Householders read and set an outdoor inverter through its front cover, which has openings for a screen, keys and lamps. One outer layer has to keep rain and jets out of all of them (IP65) while they stay visible and usable.

Measured from the middle of the screen opening, x to the right and y up, in mm:

- Screen opening: 77 × 52, with a touch screen behind it.
- Key openings: 12.4 square, at (0, -36.8), (0, -62.2) and (±22.7, -49.5). The caps end 0.1 behind this part and travel 0.3.
- Lamp openings: 4 across, at (±11.15, 37.5) and (±33.45, 37.5).
- Flush standoff heads, 5.4 across, at (±53, 40.5) and (±53, -67.5); these must be covered too.
- A double-sided adhesive layer 0.3 thick, open over screen, keys and lamps, bonds it to the flat painted cover.

Air is at -40 to 60 °C, with sun. Yearly need: 50,000.

One unbroken sheet seals every opening at once, so neither keys nor screen need an outside gasket of their own. It is clear PET with a hard coat, because the screen and lamps are read through it and fingers rub it. It must be a UV-stabilised outdoor grade, since plain PET yellows in the sun and turns brittle, and would then crack over the keys and let water in. A steel-rule die cuts the outline in one stroke.

The film is 0.2 mm thick. A key cap lies 0.1 mm behind it and moves 0.3 mm, so the film has to dip 0.4 mm under a finger, and a thick panel would not follow.

The outline is a disc 181 mm across, centred 16.5 mm below the screen's middle, with a straight lower edge 65.5 mm below the disc's centre. That size also covers the four standoff heads. The upper two lie nearest the edge, and about 10 mm of bonded film remains outside them as a barrier to water. There are no holes, since each would be a leak.

The part in OpenSCAD (millimetres):

```openscad
// Face film. The panel's unbroken face; keys and screen are pressed through it.
// The origin is the disc's centre, 16.5 below the middle of the screen opening; the bonded face is z = 0, and +z points outward.

$fn = 360;

overlay_d = 181;
overlay_flat = 65.5;
face_t = 0.2;  // one unbroken film seals screen, lamps and keys

module panel_outline() {
    difference() {
        circle(d = overlay_d);
        translate([-overlay_d / 2, -overlay_flat - overlay_d])
            square(overlay_d);
    }
}

linear_extrude(face_t)
    panel_outline();
```
